The last link of a welding robot tilts in a fork and carries the rolling tool flange. Datum: where the tilt axis Y crosses the roll axis X.

- Tilt reducer: face at Y 38, 54 mm spigot, four M5 and a 5 mm pin on a 40 mm circle: the screws 24° either side of +Z and −Z, the pin on +X. Screws go in from −Y.
- Trunnion: face at Y −59, 25 mm pilot, six M3 on a 31 mm circle.
- Roll bearing: 90 mm, X 66 to 79; its cover has eight M4 on a 100 mm circle and needs 2 mm of the ring exposed.
- Pinion cartridge: 26 mm, X 16 to 53, at Y −38.85, Z 0.2. Two M3 with large washers hold it from the front. A bevel pair behind it meets a shaft on Y.
- Cable guide: 46 mm seat, ending at X 53. An 18 mm cable enters from behind and bends through −110° to +130°.
- Fork: 122 mm wide inside, with a 49.5 mm hole on the tilt axis in its −Y cheek, by which the M5 screws go in.
- Zero gauge: 4 mm reamed holes, from below at X 0, Y −50 for the tilt and from above at X 68, Y 0 for the roll.
- Load: 11 N m static, 34 N m peak. Light weight matters.
- Greased gears; dust outside. 800 a year.

The cable needs the middle, so the body is a 110 mm barrel with two lugs reaching back to the tilt axis, about 45 mm apart. It is sand cast in A356 round one core, and milled in three set-ups.

The lug on −Y is deep, from Y −59 to about −22, because it houses cartridge and bevel gears. The other is only about 16 mm thick and takes the reducer.

The M5 screws can only come from −Y. Four 9.3 mm ways run through the deep lug and end flat in the far one, 8 mm from the reducer's face, as seats for washers. The bevel pinion's bore narrows to 20 mm below the trunnion's pilot, which keeps 5 mm of wall to these ways. The bevel wheel's 24 mm bore leaves only 1.4 mm to one of them and 1.8 mm to another. Grease would seep through a pore there, so the machined castings must be impregnated with sealing resin.

The barrel's front face stops at X 77, so the bearing stands 2 mm out and centres its cover. Ten millimetres of wall outside the 90 mm seat hold the M4 threads. On −Y the way by which the cartridge goes in cuts 26 mm out of this seat, and leaves only 2.5 mm of rim under the cover. Two M5 ports let grease in at the bevels and out of the gear room behind the roll bearing.

CAD program (CadQuery, mm):

```python
"""Wrist body. J5 is the tilt axis, Y, and J6 the roll axis, X; the origin is where they cross."""

import math
import cadquery as cq

STOCK = 2.5  # machining allowance on castings
DRAFT = math.tan(math.radians(1.2))
LEAD = 0.5  # lead-in of seats and spigots
REAM_OVER = 0.55  # a reamed hole is drilled so much deeper
PITCH = {3: 0.5, 4: 0.7, 5: 0.8}
CLEARANCE = {5: 5.5}


def polar(radius, angle, x=0, y=0):
    return x + radius * math.cos(math.radians(angle)), y + radius * math.sin(math.radians(angle))


def round_body(at, steps):
    """A solid of revolution at each point of a workplane, from its (diameter, z) steps."""
    profile = [(0, steps[0][1]), *[(d / 2, z) for d, z in steps if d], (0, steps[-1][1])]
    body = cq.Workplane("XZ").polyline(profile).close().revolve(360, (0, 0), (0, 1)).val()
    return at.eachpoint(lambda loc: body.moved(loc), True)


def seat(at, d, height, fit=False):
    """A round seat or spot face, cut down to the floor `at`; `fit` seats are finished to H7 and get a lead-in at their mouth."""
    mouth = [(d, height - LEAD), (d + 2 * LEAD, height)] if fit else [(d, height)]
    return round_body(at, [(d, 0), *mouth])


def holes(places, d, depth, kind="drill", point=140):
    """Holes that are drilled, tapped or reamed to a depth below each of their places."""
    drill_d, drill_depth = d, depth
    if kind == "tap":
        drill_d, drill_depth = round(round((d - PITCH[d]) * 20) / 20, 2), depth + 2 * PITCH[d]
    elif kind == "ream":
        drill_d, drill_depth = d - 0.2, depth + REAM_OVER
    tip = drill_d / 2 * math.tan(math.radians(90 - point / 2))
    steps = [(0, -drill_depth - tip), (drill_d, -drill_depth)]
    if drill_d != d:
        steps += [(drill_d, -depth), (d, -depth)]
    return round_body(places, [*steps, (d, 0)])


def thread_depth(d, length, grip):
    """Depth of thread for a screw that clamps `grip` before its thread begins."""
    return length - grip + 1.5 * PITCH[d] + 0.2


J5_OUTPUT_D = 54
J5_OUTPUT_Y = 38
WRIST_D, WRIST_BACK, WRIST_FRONT, WRIST_BORE = 110, 46, 79, 46
WRIST_FACE = WRIST_FRONT - 2  # the J6 bearing stands out of it, and centres its cover
GEAR_LUG_Y, GEAR_LUG_R, OUTPUT_LUG_Y, OUTPUT_LUG_R = (-59, -23), 40, (24, 40), 31
J6_MODULE, J6_PINION_TEETH, J6_GEAR_TEETH = 0.7, 17, 94
J6_SHAFT_Y = -J6_MODULE * (J6_PINION_TEETH + J6_GEAR_TEETH) / 2
J6_BEARING = (60, 90, 13)
J6_BEARING_X = WRIST_FRONT - J6_BEARING[2]
J6_ROOM_X = 53
PINION_BEARING_X = (16, 46)
CARTRIDGE_D = 26
ECCENTRIC = 0.2
BEVEL_ROOM_D = 24
TRUNNION_SEAT_DEPTH, PINION_ROOM_D, PINION_ROOM_DEPTH = 4.5, 20, 16  # below the trunnion's pilot the bore narrows, and leaves a wall of 5 to the ways of the J5 screws
TRUNNION_PILOT = 25
J5_PCD, J5_KEY_WAY_D = 40, 9.3  # the ways to the J5 screws end flat, as seats for their washers
J5_SCREW_POINTS = [polar(J5_PCD / 2, a) for a in (66, 114, 246, 294)]


def front(x, y=0, z=0):
    return cq.Workplane("YZ", origin=(x, y, z))


def right(y, x=0, z=0):
    return cq.Workplane("XZ", origin=(x, y, z))


def cartridge(x):
    return front(x, J6_SHAFT_Y, ECCENTRIC)


def lug(y0, y1, radius, x, z, r):
    """A lug round the tilt axis and two corners of radius r at (x, -z) and (x, z), its sides drafted from the middle."""
    a = math.degrees(math.atan2(-z, x) - math.acos((radius - r) / math.hypot(x, z)))
    body = (
        right(y1 + 0.5)
        .moveTo(*polar(radius, a))
        .lineTo(*polar(r, a, x, -z))
        .threePointArc(polar(r, a / 2, x, -z), (x + r, -z))
        .lineTo(x + r, z)
        .threePointArc(polar(r, -a / 2, x, z), polar(r, -a, x, z))
        .lineTo(*polar(radius, -a))
        .threePointArc((-radius, 0), polar(radius, a))
        .close()
        .extrude(y1 - y0 + 1)
    )
    sides = (
        front(-50)
        .polyline([(y0 - 0.5, 0), (y0 + 0.5, -45), (y1 - 0.5, -45), (y1 + 0.5, 0), (y1 - 0.5, 45), (y0 + 0.5, 45)])
        .close()
        .extrude(140)
    )
    return body.intersect(sides)


def guide_section(z):
    inset = DRAFT * abs(z) - 0.5
    return (
        cq.Sketch()
        .rect(76 - 2 * inset, 8 - 2 * inset)
        .vertices()
        .fillet(3 - inset)
        .moved(cq.Location(cq.Vector(0, 0, z)))
    )


# cable guide; the ways to the J5 screws come out on its face
cable_guide = (
    cq.Workplane("XY", origin=(20, GEAR_LUG_Y[1] - 3, 0))
    .placeSketch(guide_section(-44), guide_section(0), guide_section(44))
    .loft(ruled=True)
)

boss_height = 2 + STOCK
skin = (
    round_body(front(0), [(WRIST_BORE - 6, WRIST_BACK), (WRIST_D - 24, WRIST_BACK + 1), (WRIST_D - 8, WRIST_BACK + 3), (WRIST_D, WRIST_BACK + 11), (WRIST_D, WRIST_FACE + STOCK)])
    .union(lug(*GEAR_LUG_Y, GEAR_LUG_R, 62, 20, 12))
    .union(lug(*OUTPUT_LUG_Y, OUTPUT_LUG_R, 56, 23, 12))
    .union(round_body(right(GEAR_LUG_Y[0] + 2), [(54, 0), (54 - 2 * DRAFT * boss_height, boss_height)]))
    .union(cable_guide)
)

room = round_body(front(0), [(WRIST_BORE - 4, WRIST_BACK - 20), (WRIST_BORE - 4, J6_ROOM_X + STOCK), (78, J6_ROOM_X + STOCK), (80, WRIST_FACE + 25)])
casting = skin.cut(room)

# front face, J6 bearing seat, gear room and cable guide seat
casting = (
    casting
    .cut(seat(front(WRIST_FACE), WRIST_D + 24, 4))
    .cut(seat(front(J6_BEARING_X), J6_BEARING[1], WRIST_FACE - J6_BEARING_X, True))
    .cut(seat(front(J6_ROOM_X), 83, 14))
    .cut(seat(front(WRIST_BACK - 2), WRIST_BORE, J6_ROOM_X - WRIST_BACK + 2, True))
)

# pinion way, cartridge seat and bevel room
casting = (
    casting
    .cut(seat(cartridge(J6_ROOM_X), CARTRIDGE_D + 1.2, 25))
    .cut(seat(cartridge(PINION_BEARING_X[0]), CARTRIDGE_D, J6_ROOM_X - PINION_BEARING_X[0], True))
    .cut(seat(cartridge(0), BEVEL_ROOM_D, 17))
)

# trunnion face, trunnion seat and bevel pinion room
casting = (
    casting
    .cut(seat(right(GEAR_LUG_Y[0]), 58, 4))
    .cut(seat(right(GEAR_LUG_Y[0] + TRUNNION_SEAT_DEPTH), TRUNNION_PILOT, TRUNNION_SEAT_DEPTH, True))
    .cut(seat(right(GEAR_LUG_Y[0] + PINION_ROOM_DEPTH), PINION_ROOM_D, PINION_ROOM_DEPTH - TRUNNION_SEAT_DEPTH))
)

# J5 output seat
casting = casting.cut(seat(cq.Workplane("ZX", origin=(0, J5_OUTPUT_Y, 0)), J5_OUTPUT_D, OUTPUT_LUG_Y[1] - J5_OUTPUT_Y + 1, True))

# threads of the bearing cover, the cartridge screws and the trunnion
casting = (
    casting
    .cut(holes(front(WRIST_FACE).polarArray(50, 22.5, 360, 8), 4, thread_depth(4, 20, WRIST_FRONT + 9 - WRIST_FACE), "tap"))
    .cut(holes(cartridge(J6_ROOM_X).pushPoints([(7.5, -14.3), (7.5, 14.3)]), 3, thread_depth(3, 6, 0), "tap"))
    .cut(holes(right(GEAR_LUG_Y[0]).polarArray(15.5, 30, 360, 6), 3, thread_depth(3, 14, 9), "tap"))
)

# M5: grease goes in at the bevels, through the pinion's bearings, and out past the ring gear
bevel_port = cq.Workplane("ZY", origin=(-GEAR_LUG_R, J6_SHAFT_Y, 0))
ring_gear_port = cq.Workplane("YX", origin=(60, 0, -WRIST_D / 2))
casting = (
    casting
    .cut(holes(bevel_port, 4, GEAR_LUG_R + 1, point=118))
    .cut(holes(bevel_port, 5, 15, "tap"))
    .cut(holes(ring_gear_port, 5, 15, "tap"))
)

# Each axis has a reamed hole on either side of its seam; a two-pin gauge enters both only at the axis's zero
casting = (
    casting
    .cut(holes(cq.Workplane("YX", origin=(0, -50, -GEAR_LUG_R - 0.5)), 4, 6, "ream", 118))
    .cut(holes(cq.Workplane("XY", origin=(68, 0, WRIST_D / 2 + 0.5)), 4, 6, "ream", 118))
)

# key ways to the J5 screws, J5 screws and J5 dowel
casting = (
    casting
    .cut(right(J5_OUTPUT_Y - 8).pushPoints(J5_SCREW_POINTS).circle(J5_KEY_WAY_D / 2).extrude(J5_OUTPUT_Y - 8 - GEAR_LUG_Y[0]))
    .cut(right(J5_OUTPUT_Y).pushPoints(J5_SCREW_POINTS).circle(CLEARANCE[5] / 2).extrude(9))
    .cut(holes(cq.Workplane("ZX", origin=(J5_PCD / 2, J5_OUTPUT_Y, 0)), 5, 14 / 2 + 1, "ream"))
)

result = casting
```
